Ten air valves, 3.3 kg together, should be mounted and piped on the bench, then go into their box as one unit. Design the plate that carries them.

Datum is the plate's centre, x across and y up. Each valve has two M4 screws, level with its centre, at these places (x, y, ± spacing): (0, -125, 102), (55, 105, 23), (-55, 105, 23), (-40, 50, 42), (64, 50, 36), (62, -6, 35), (-55, 6, 48), (-78, -38, 30), (-55, -82, 54), (70, -84, 27). The screws reach 5 mm past the valves' feet.

Four M6 bolts with 10 mm spacers hold the plate to the box's back, at x = ±115, y = ±155. The box's front opening is 260 mm wide. Screws at x = ±125, y = ±181 must stay within reach. Humid air, 120 a year.

The valves are screwed on from the front, and nuts behind would make the plate awkward to service. So it is thick enough to be tapped: 6.35 mm aluminium, in which the M4 screws engage 5 mm, or 1.25 diameters.

5052 resists damp without paint, so no thread has to be masked. The plate weighs about 1.4 kg, light enough to lift in with its valves.

At 250 x 340 mm it passes the opening with 5 mm to spare on each side. Its upper and lower edges stop at ±170 mm, short of the screws at ±181, whose heads stay free.

The outline, the four 6.6 mm mounting holes and the twenty holes for M4 are cut by laser in one setting, so the valves' places need no marking out. Tapping is the only other operation. The corners are rounded to 5 mm.

The model, in FreeCAD:

```python
"""Valve plate."""

import FreeCAD as App
import Part
from FreeCAD import Vector

T6 = 6.35
CLEAR = {4: 4.5, 5: 5.5, 6: 6.6, 8: 9, 10: 11, 12: 13.5, 16: 17.5}  # ISO 273 medium
VALVE_PLATE = (250, 340)
VALVE_PLATE_SCREWS = (230, 310)
# each valve: at, screws
MANIFOLD = ((0, -125), 102)
REGULATOR = ((55, 105), 23)
SELECTOR = ((-40, 50), 42)
SET_DOWN = ((64, 50), 36)
BOOSTER = ((62, -6), 35)
CLAMP_VALVE = ((-55, 6), 48)
GRIP_SENSOR = ((-78, -38), 30)
BRAKE_VALVE = ((-55, -82), 54)
LOW_PRESSURE = ((70, -84), 27)


def corners(across, along):
    return [(i * across / 2, j * along / 2) for j in (-1, 1) for i in (-1, 1)]


SECOND_REGULATOR = ((-REGULATOR[0][0], REGULATOR[0][1]), REGULATOR[1])
VALVES = [MANIFOLD, REGULATOR, SECOND_REGULATOR, SELECTOR, SET_DOWN, BOOSTER, CLAMP_VALVE, GRIP_SENSOR, BRAKE_VALVE, LOW_PRESSURE]
VALVE_SCREWS = [(at[0] + k * screws, at[1]) for at, screws in VALVES for k in (-1, 1)]


def holes(d, points, t):
    """Round holes through a plate of thickness t."""
    return [Part.makeCylinder(d / 2, t + 2, Vector(x, y, -1)) for x, y in points]


size = VALVE_PLATE
r = 5
t = T6
patterns = {CLEAR[6]: corners(*VALVE_PLATE_SCREWS), 4: VALVE_SCREWS}

plate = Part.makeBox(size[0], size[1], t, Vector(-size[0] / 2, -size[1] / 2, 0))
upright = [e for e in plate.Edges if abs(e.CenterOfMass.z - t / 2) < 1e-6]
plate = plate.makeFillet(r, upright)
for d, points in patterns.items():
    plate = plate.cut(holes(d, points, t))

result = plate
Part.show(result)
```
